On the end of an alternator's shaft, turning at 1,800 rpm, two plates of opposite polarity form a rectifier; each joins three stud diodes electrically and carries off their heat, about 42 W at 42 A. The plates share the flat face of an insulating disc 170 mm across, which has M5 threads 65 mm from the axis, at 25° and 155° for one plate and at 205° and 335° for the other, while bolt heads fill its middle out to a radius of 26 mm. Each diode weighs 17 g and has a 17 mm hexagon and an M6 stud 11 mm long, the cooling air may enter at 40 °C, and with two plates to a machine 160 are wanted a year.

The plate is conductor, heat sink and diode holder at once, and it is flung outward all the time.

That favours aluminium. The plate weighs 0.21 kg and pulls with 0.21 x 0.0495 x 188.5² = 0.37 kN. In copper it would pull 3.4 times as hard on the same two M5 screws. The three diodes add 0.017 x 0.065 x 188.5² x (1 + 2 cos 35°) = 0.10 kN, so the screws hold 0.47 kN in all.

It is a 150° piece of a ring, from 45 to 85 mm radius. Two of them leave 23 mm between the polarities, and the inner edge stays 19 mm from the bolt heads. The same piece, turned half round, serves as the other plate.

The diodes screw straight into tapped holes, 39 mm apart, which leaves room for a spanner and for air. At 12 mm thick the plate takes the whole 11 mm stud, and the stud's end doesn't touch the disc behind.

The outline is laser-cut. The holes are drilled and tapped in a jig. The two screw holes are 5.5 mm wide, which is the size for M5: the plate can shift 0.25 mm outward if the screws' grip slackens. With holes of 6.6 mm, the size for M6, it could shift 0.8 mm.

CAD program (build123d, mm):

```python
"""Diode plate. The shaft's axis is y, and angles run from +x toward +z. The plate's back lies on the insulating disc's face at y = -1247; the diodes screw in from y = -1259."""

import math
from build123d import *

RECTIFIER_R, RECTIFIER_T, DIODE_PLATE_T, DIODE_R = (45, 85), 12, 12, 65
X, Y, Z = Vector(1, 0, 0), Vector(0, 1, 0), Vector(0, 0, 1)
ADD = Mode.ADD
CUT = Mode.SUBTRACT


def polar(r, angle, centre=(0, 0)):
    return (centre[0] + r * math.cos(math.radians(angle)), centre[1] + r * math.sin(math.radians(angle)))


def on(centre, y):
    """The point at y on the lengthwise axis through centre (x, z)."""
    return Vector(centre[0], y, centre[1])


def facing(point, way):
    """A place whose z points along way."""
    return Location(Plane(origin=point, z_dir=way))


def route(points, radii, closed=False):
    """Straight lines through the points, each corner rounded to its radius."""
    points, corners = [Vector(p) for p in points], []
    for k, (p, r) in enumerate(zip(points, radii)):
        if not r or not closed and k in (0, len(points) - 1):
            corners.append((p, None, p))
            continue
        a, b = (points[k - 1] - p).normalized(), (points[(k + 1) % len(points)] - p).normalized()
        half = math.acos(a.dot(b)) / 2
        corners.append((p + a * (r / math.tan(half)), p + (a + b).normalized() * (r / math.sin(half) - r), p + b * (r / math.tan(half))))
    edges = []
    for k, (start, middle, end) in enumerate(corners):
        following = corners[(k + 1) % len(corners)][0]
        if middle is not None:
            edges.append(Edge.make_three_point_arc(start, middle, end))
        if (closed or k < len(corners) - 1) and (following - end).length > 1e-6:
            edges.append(Edge.make_line(end, following))
    return Wire(edges)


def outline(corners):
    """A sketch from corners (u, v) or (u, v, radius)."""
    if sum(a[0] * b[1] - b[0] * a[1] for a, b in zip(corners, [*corners[1:], corners[0]])) < 0:
        corners = corners[::-1]
    return Sketch([Face(route([c[:2] for c in corners], [c[2] if len(c) > 2 else 0 for c in corners], True))])


def sector(radii, angles):
    """The part of a ring between two angles."""
    inner, outer = [[polar(r, a) for a in (angles[0], sum(angles) / 2, angles[1])] for r in radii]
    return Sketch([Face(Wire([Edge.make_three_point_arc(*outer), Edge.make_line(outer[2], inner[2]), Edge.make_three_point_arc(*inner[::-1]), Edge.make_line(inner[0], outer[0])]))])


def prism(axis, sketches, span, mode=ADD):
    """Extrudes sketches over a span of "x" (drawn in y, z), "y" (drawn in x, z) or "z" (drawn in x, y); or over each of several spans."""
    plane, way = {"x": (Plane.YZ, X), "y": (Plane.XZ, Y), "z": (Plane.XY, Z)}[axis]
    spans = span if isinstance(span, list) else [span]
    faces = [f for s in (sketches if isinstance(sketches, list) else [sketches]) for f in s.faces()]
    extrude([Pos(way * min(s)) * (plane * f) for s in spans for f in faces], max(spans[0]) - min(spans[0]), dir=way, mode=mode)


class Holes:
    """Like holes, sunk from the places along way: drilled, bored to a fit or a flat floor, or tapped with a pitch; lead is a chamfer at the mouth, at taper degrees to the axis."""

    def __init__(self, places, way, d, depth, bored=False, pitch=0, lead=0, taper=45):
        self.places = [Vector(p) for p in (places if isinstance(places, list) else [places])]
        self.way, self.d, self.depth, self.bored, self.pitch, self.lead = way.normalized(), d, depth, bored, pitch, lead
        self.slope = round(math.tan(math.radians(taper)), 6)


def sink(holes):
    add([Solid.make_cylinder(h.d / 2, h.depth, Plane(p, z_dir=h.way)) for h in holes for p in h.places], mode=CUT)
    if leads := [Solid.make_cone(h.d / 2 + h.lead, h.d / 2 - 1, (h.lead + 1) / h.slope, Plane(p, z_dir=h.way)) for h in holes if h.lead for p in h.places]:
        add(leads, mode=CUT)


def turned(profile, at=(0, 0, 0), way=Z, mode=ADD):
    """Revolves corners (radius, height) or (radius, height, corner radius) about the axis through at."""
    revolve(facing(at, way) * (Plane.XZ * outline(profile).face()), Axis(at, way), mode=mode)


def sleeve(outer, inner, span, at=(0, 0, 0), way=Z, mode=ADD):
    turned([(inner / 2, span[0]), (outer / 2, span[0]), (outer / 2, span[1]), (inner / 2, span[1])], at, way, mode)


CLEARANCE = {4: 4.3, 5: 5.5, 6: 6.6, 6.3: 7, 8: 9, 10: 11, 12: 13.5, 16: 17.5, 20: 22}
PITCH = {4: 0.7, 5: 0.8, 6: 1, 8: 1.25, 10: 1.5, 12: 1.75, 16: 2, 20: 2.5}
SHAFT_END = -1235
DIODE_PLATE_Y = (SHAFT_END - RECTIFIER_T - DIODE_PLATE_T, SHAFT_END - RECTIFIER_T)
DIODE_PLATE_ARC = (15, 165)
DIODE_ANGLES = (55, 90, 125)
PLATE_SCREW_ANGLE = 25
DIODE_SEATS = Holes([on(polar(DIODE_R, a), DIODE_PLATE_Y[0]) for a in DIODE_ANGLES], Y, 6, DIODE_PLATE_T, pitch=PITCH[6])


def diode_plate_blank():
    with BuildPart() as plate:
        prism("y", sector(RECTIFIER_R, DIODE_PLATE_ARC), DIODE_PLATE_Y)
    return plate.part


def diode_plate_holes():
    return [DIODE_SEATS, Holes([on(polar(DIODE_R, a), DIODE_PLATE_Y[0]) for a in (PLATE_SCREW_ANGLE, 180 - PLATE_SCREW_ANGLE)], Y, CLEARANCE[5], DIODE_PLATE_T)]


blank = diode_plate_blank()
holes = diode_plate_holes()
rebates = ()
pockets = ()

with BuildPart() as piece:
    add(blank)
    for sketch, span in pockets:
        prism("y", sketch, span, CUT)
    for (inner, outer), span in rebates:
        sleeve(2 * outer, 2 * inner, span, way=Y, mode=CUT)
    sink(holes)

result = piece.part
```
